A spur pinion is keyed on a servo motor's shaft, and this part stops it from creeping off the end.
- Datum is the pinion's end face. The shaft, 35 mm in diameter, ends 1 mm behind it and has an M8 thread in its centre.
- The pinion's keyway reaches out to 20.8 mm from the axis. Its tooth roots lie on a 59 mm circle, and a mating gear runs in them.
- A flat steel face stands 8 mm in front of the datum. Nothing may touch it, screw included.
- It turns with the shaft at up to 3,000 rpm in grease. Straight teeth give no steady thrust, but the drive reverses all day.
- It must come off with ordinary tools when the motor is changed. We need 200 a year.

With 8 mm of room, a plain disc with a sunk screw is the natural answer. At 6 mm thick it leaves 2 mm to the face in front, and the M8 head lies flush in a countersink of 18.1 mm. The cone is 4.55 mm deep, so about 1.5 mm of straight hole remains under it.

The diameter is 52 mm. That bears on the pinion outside the keyway, whose corners lie within a 43 mm circle, and stays inside the 59 mm root circle, clear of the mating teeth. Because the shaft stops 1 mm short, the disc presses on the pinion and not on the shaft.

At each reversal the pinion can shift a little on its key and drag the disc with it, which would work a dry screw loose and into the face 2 mm in front. The screw is therefore set with medium-strength thread locker, on threads wiped free of grease. A hex key still undoes it when the motor is changed.

It is turned from C45 bar, parted off and faced. The countersink centres the disc on the screw, so it runs true enough for 3,000 rpm. A 0.5 mm chamfer breaks the outer edge.

The model, in FreeCAD:

```python
"""Pinion keeper."""

import FreeCAD as App
import Part
from FreeCAD import Vector

CLEAR = {3: 3.4, 4: 4.5, 5: 5.5, 6: 6.6, 8: 9, 10: 11, 12: 13.5, 16: 17.5, 20: 22}
BIG_MOTOR_END_SCREW = 8
PINION_KEEPER, PINION_KEEPER_T = 52, 6


def countersink_d(size):
    return round(2.24 * size + 0.2, 1)  # ISO 10642


def countersunk(at, way, size, depth):
    top, r = countersink_d(size) / 2, CLEAR[size] / 2
    hole = Part.makeCylinder(r, depth, at, way)
    head = Part.makeCone(top, r, top - r, at, way)
    return hole, head


diameter = PINION_KEEPER
thickness = PINION_KEEPER_T
size = BIG_MOTOR_END_SCREW

r = diameter / 2
keeper = Part.makeCylinder(r, thickness)
rim = [e for e in keeper.Edges if e.BoundBox.ZMin > thickness - 0.01]
keeper = keeper.makeChamfer(0.5, rim)
for tool in countersunk(Vector(0, 0, thickness), Vector(0, 0, -1), size, thickness):
    keeper = keeper.cut(tool)

result = keeper
Part.show(result)
```
